This piece joins a noodle blade to the open end of a 16 mm square stainless tube with 2 mm walls, which swings it through wet dough up to 187 times a minute; 300 are needed a year. From the tube's end and axis, the blade's 20 mm wide tang is flat for the first 14 mm beyond the end, its upper face 15 mm below the axis, with two M4 screws coming up through it 7 mm out and 5 mm to each side, and the tube's upper wall has a 6.6 mm hole 14 mm back from the end. The dough pushes sideways with 30 N, 30 mm beyond the tube's end and 32 mm below its axis, and the blade must not fly off if a fastening works slack.

A tongue inside the tube, held by a bolt through the tube's wall, cannot slide out even when that bolt is loose. Tongue and nose are milled from one 304 bar.

The tongue is 11.5 mm wide, 11 mm high and 26 mm long. Its 1.5 mm edge radii and 1 mm lead-in pass the tube's 12 mm bore and its corners. It is tapped M6 at the wall's hole, and a lock nut outside draws it up against the upper wall. The 30 N twist it with 30 x 38 = 1.1 N m about that wall. On a flat 8.5 mm wide this takes about 270 N of bolt pull, far less than an M6 gives.

The nose is 14 mm long and 20 mm wide, so the whole flat of the tang bears on it. It is round on top and flat 15 mm below the axis, with two M4 threads 10 mm deep.

CAD program (build123d, mm):

```python
"""Blade clamp. The blade's shank. The blade bolt passes through the tube's wall and its tongue, so that it cannot leave even when the bolt is slack.
x runs outward along the tube's axis, with the tube's end at x = 402; z is up from that axis."""

from build123d import *

PITCH = {3: 0.5, 4: 0.7, 5: 0.8, 6: 1, 8: 1.25, 10: 1.5, 12: 1.75}
TAP_DRILL = {3: 2.5, 4: 3.3, 5: 4.2, 6: 5, 8: 6.8, 10: 8.5}
FOREARM = 16
FOREARM_WALL = 2
FOREARM_X = (30, 402)
INSERT_W, INSERT_R, INSERT_LEAD = 11.5, 1.5, 1  # the tongue passes the tube's inside corners and the scatter of its bore
BLADE_BOLT_X = 388
BLADE_CLAMP = (26, 11)
BLADE_NOSE = 14
BLADE_SCREW_Y = 5
BLADE_THREAD = 10
TANG_Z = -15
BLADE_W = 20


def facing(point, way):
    """A place whose z axis points that way: a screw's head, a hole's mouth."""
    return Location(Plane(point, z_dir=way))


def tapped(d, depth):
    """A blind tapped hole from z = 0 down: the thread, three pitches more of the tap drill, and the drill's point."""
    core, floor = TAP_DRILL[d] / 2, depth + 3 * PITCH[d]
    return turned([(0, 0), (d / 2, 0), (d / 2, -depth), (core, -depth), (core, -floor), (0, -floor - 0.6 * core)])


def turned(profile):
    """The solid of revolution about z of a profile (radius, z)."""
    with BuildPart(mode=Mode.PRIVATE) as part:
        with BuildSketch(Plane.XZ):
            Polygon(*profile, align=None)
        revolve(axis=Axis.Z)
    return part.part


def tube_insert(length, height):
    """Bar along x with round edges, and a lead-in at the end that enters the tube."""
    with BuildPart(mode=Mode.PRIVATE) as bar:
        with BuildSketch(Plane.YZ):
            RectangleRounded(INSERT_W, height, INSERT_R)
        extrude(amount=length)
        chamfer(bar.edges().group_by(Axis.X)[-1 if length > 0 else 0], INSERT_LEAD)
    return bar.part


BLADE_SCREWS = [(FOREARM_X[1] + BLADE_NOSE / 2, s * BLADE_SCREW_Y) for s in (-1, 1)]
CLAMP_Z = FOREARM / 2 - FOREARM_WALL - BLADE_CLAMP[1] / 2  # middle of the tongue, which the lock nut draws up against the tube's top wall


def clamp_nose():
    """Seen from the end: round above, and flat underneath over the blade's whole width."""
    with BuildSketch(mode=Mode.PRIVATE) as nose:
        Circle(BLADE_W / 2)
        Rectangle(BLADE_W, -TANG_Z, align=(Align.CENTER, Align.MAX))
    return nose.sketch


with BuildPart() as clamp:
    with BuildSketch(Plane.YZ.offset(FOREARM_X[1])):
        add(clamp_nose())
    extrude(amount=BLADE_NOSE)
    with Locations((FOREARM_X[1], 0, CLAMP_Z)):
        add(tube_insert(-BLADE_CLAMP[0], BLADE_CLAMP[1]))
    with Locations((BLADE_BOLT_X, 0)):
        Cylinder(6 / 2, FOREARM, mode=Mode.SUBTRACT)
    with Locations(*[facing((*at, TANG_Z), (0, 0, -1)) for at in BLADE_SCREWS]):
        add(tapped(4, BLADE_THREAD), mode=Mode.SUBTRACT)

result = clamp.part
```
